Panel and door of a cart's control cabinet meet in the middle, each with its own soft seal. The upright bar behind that meeting line gives both seals their face, but has to come out when the electrical backplate is changed. Its centre is the datum.

- It lies in notches of a 4 mm frame; from notch to notch they measure 166.5 wide and 282.5 high. The frame's edge is at ±123 in height beside them.
- Seals: 18 mm wide. Their upright runs are centred at ±49 and turn away from the bar at top and bottom with 40 mm corners, to level runs at ±130.
- Lugs behind the frame have M5 nuts at ±30, ±134.
- The panel is held by two M5 screws at x = -5, ±132, which need threads here.
- IP54, with the seals squeezed by 3 mm.
- 40 a year.

The seals' path gives this bar its outline. Along the upright runs it is 118 mm wide, which reaches 1 mm past each seal's far edge. At the ends it widens to 166 mm over the last 43 mm. These heads carry the seals round their corners until they run almost level, so they cross the joint to the frame nearly square. A straight bar would leave the corners over open air.

It is 4 mm thick, flush with the frame, and 282 x 166 mm at its ends, with 0.25 mm of play on each side of the notches. The inner corners have 6 mm radii.

Left open, the 0.25 mm gap beside each head would miss IP54: it runs 4 mm deep under the seals, from the wet side into the cabinet, and the seals only bridge it. So each time the bar is fitted, its heads are bedded on the lugs in non-setting butyl sealant, which also fills this gap; what the screws squeeze out is wiped off flush with the front. To come out, the bar is prised off the lugs, and the old sealant is cleaned away before fresh is laid.

Laser-cut S235 with powder coating is enough, as only the seals and the panel's screws load it. Four 5.5 mm holes take the screws that hold it to the lugs, so it comes out from the front. Two 7.1 mm holes take pressed-in M5 standoffs for the panel.

CAD program (build123d, mm):

```python
"""Mullion."""

from build123d import *

SEAL_ENDS = ((-356, -26), (72, 356))
FRAME_T = 4
MULLION, MULLION_HEAD = (118, 282), (166, 43)  # it lies flush in notches of the frame, and comes out for the backplate; butyl sealant beds its heads and fills the gap round them
MULLION_SCREWS = (60, 268)
MULLION_X = (SEAL_ENDS[0][1] + SEAL_ENDS[1][0]) / 2
TAB_SCREW = (18, 132)


def feet(spacing, at=(0, 0)):
    """The two or four screw places of a pattern about a point."""
    return sorted({(at[0] + i * spacing[0] / 2, at[1] + j * spacing[1] / 2) for i in (-1, 1) for j in (-1, 1)})


def tab_standoffs():
    return feet((0, 2 * TAB_SCREW[1]), (TAB_SCREW[0] - MULLION_X, 0))


with BuildPart() as mullion:
    with BuildSketch() as sketch:
        Rectangle(*MULLION)
        with Locations(*feet((0, MULLION[1] - MULLION_HEAD[1]))):
            Rectangle(*MULLION_HEAD)
        fillet(sketch.vertices().filter_by(lambda v: abs(v.Y) < MULLION[1] / 2 - 1), 6)
    extrude(amount=FRAME_T)
    with Locations(*feet(MULLION_SCREWS)):
        Hole(5.5 / 2)
    with Locations(*tab_standoffs()):
        Hole(7.1 / 2)  # for M5 clinch standoffs

result = mullion.part
```
